The camera of a toy quadcopter needs a mount in the nose that keeps its horizon level and looks like a lens. The camera body is 5.4 mm square and 3.6 mm long, with a 4.4 mm round lens standing 0.9 mm out of its front. A flexible strip leaves at the back.

Measured from the craft's axis and the ground, the optical axis passes 24.5 mm forward at 20.6 mm high and points 20° down. The hull has a 10.5 mm round opening on that axis, which runs on down to the hull's underside as a gap 10.6 mm wide. The hull's skin there is a 12.6 mm cylinder on the same axis, blending into a 50 mm radius belly, and both end at the hull's front face, 24.4 mm forward, almost upright and slightly hollow. Inside, an almost upright wall stands 21 mm forward of the craft's axis, with a slot for the strip, 5.6 mm wide at its foot and open at the top.

The gap must end up closed. Expect nose-first crashes. 50,000 a year.

A round tube fits the opening, but a round tube can turn, and the picture would turn with it. The back end is therefore cut on a slant and meets the upright wall fully in one position only. Inside, two flats 5.5 mm apart hold the square camera body, with a lead-in at their rear.

The tube is 10.3 mm outside, 0.1 mm clear of the hull on each side for cement, with an 8 mm bore. The front has a 4.6 mm hole for the lens and a lip behind which the camera's shoulder rests, so a nose-first hit lands on the lip before the lens. The front edge is rounded by 1.3 mm.

A chin under the tube fills the gap in the hull and continues its outer skin. Injection moulding in ABS makes tube, flats and chin in one piece and matches the hull.

The part in FreeCAD (millimetres):

```python
"""Lens barrel. It looks along +z, with +y its upper side; the origin is the point of the optical axis 24.5 mm forward and 20.6 mm high."""

import math
import FreeCAD as App
import Part
from FreeCAD import Vector

DRAFT = 1.0
SEAT_PLAY = 0.1  # on each side of a cemented piece
BALL_R = 50.0  # the hull's belly is part of a ball
HULL_BALL_Z = 59.4
FLAT_Z = 12.7
RIM_Z = 30.0
SIDE = 24.6  # centre to the middle of a hollow side
SIDE_R = 45.0
LENS_AT, LENS_TILT = (0, -24.5, 20.6), 20
BARREL_D, BARREL_OUT, BARREL_NOSE_R = 10.3, 3.4, 1.3
BARREL_BORE, LENS_D = 8.0, 4.4
CAMERA_W = 5.4
CAMERA_FLAT_L = 2.4
NOSE_R = 6.3
ARCH_Y = -23.3
SEAT_Y = -21.0
LENS_PLACE = App.Placement(Vector(*LENS_AT), App.Rotation(Vector(1, 0, 0), 90 + LENS_TILT))
BARREL_SEAT = App.Placement(Vector(0, SEAT_Y, LENS_AT[2]), App.Rotation(Vector(0, 0, 1), Vector(0, -1, 0.02)))


def tan(degrees):
    return math.tan(math.radians(degrees))


def hull_skin():
    """The hull around the lens: the ball and the lens's nose, cut off by the drafted hollow side."""
    ball = Part.makeSphere(BALL_R, Vector(0, 0, HULL_BALL_Z), Vector(0, 0, 1), -90, 90, 360)
    nose = Part.makeCylinder(NOSE_R, 10, Vector(0, 0, -5)).transformed(LENS_PLACE.toMatrix())
    height = RIM_Z - (FLAT_Z - 1)
    hollow = Part.makeCone(SIDE_R + height * tan(DRAFT), SIDE_R, height, Vector(0, -SIDE - SIDE_R, FLAT_Z - 1))
    return ball.fuse(nose).cut(hollow)


outer, bore, front, back = BARREL_D / 2, BARREL_BORE / 2, BARREL_OUT, -6.5

# Rounded nose corner of the section
below, corner, tip = Vector(outer, 0, -1.2), Vector(outer - 0.08, 0, front - 0.3), Vector(2.9, 0, front)
u = (below - corner).normalize()
v = (tip - corner).normalize()
half = u.getAngle(v) / 2
arc_start = corner + u * (BARREL_NOSE_R / math.tan(half))
arc_mid = corner + (u + v).normalize() * (BARREL_NOSE_R / math.sin(half) - BARREL_NOSE_R)
arc_end = corner + v * (BARREL_NOSE_R / math.tan(half))

lower = Part.makePolygon([
    arc_end,
    tip,
    Vector(LENS_D / 2 + SEAT_PLAY, 0, front - 0.5),
    Vector(LENS_D / 2 + SEAT_PLAY, 0, front - 1.4),
    Vector(bore - 0.05, 0, front - 1.4),
    Vector(bore + 0.05, 0, back),
    Vector(outer - 0.08, 0, back),
    below,
    arc_start,
])
section = Part.Wire(lower.Edges + [Part.Arc(arc_start, arc_mid, arc_end).toShape()])
barrel = Part.Face(section).revolve(Vector(0, 0, 0), Vector(0, 0, 1), 360)

# Two flats with a lead-in take the camera's square body
across, seat = (CAMERA_W + SEAT_PLAY) / 2, front - 1.4
flat = Part.Face(Part.makePolygon([
    Vector(across, -outer, seat + 0.2),
    Vector(across, -outer, seat - CAMERA_FLAT_L + 0.5),
    Vector(across + 0.5, -outer, seat - CAMERA_FLAT_L),
    Vector(outer, -outer, seat - CAMERA_FLAT_L),
    Vector(outer, -outer, seat + 0.2),
    Vector(across, -outer, seat + 0.2),
])).extrude(Vector(0, 2 * outer, 0))
flat = flat.common(Part.makeCylinder(bore + 0.2, 10, Vector(0, 0, -5)))
barrel = barrel.multiFuse([flat, flat.mirror(Vector(0, 0, 0), Vector(1, 0, 0))]).removeSplitter()

# The slanted end meets the hull's upright wall one way round only
ahead = Part.makeBox(40, 40, 40, Vector(-20, -20, 0))
barrel = barrel.common(ahead.transformed((LENS_PLACE.inverse() * BARREL_SEAT).toMatrix()))

# The chin closes the hull's arch and carries on its bulge
chin_box = Part.makeBox(
    BARREL_D + 0.1, 4, 8,
    Vector(-(BARREL_D + 0.1) / 2, ARCH_Y - 0.05 - 4, LENS_AT[2] - 0.3 - 8),
)
chin = hull_skin().common(chin_box).transformed(LENS_PLACE.inverse().toMatrix())
chin = chin.cut(Part.makeCylinder(outer - 0.5, 12, Vector(0, 0, -6)))

result = barrel.fuse(chin).removeSplitter()
Part.show(result)
```
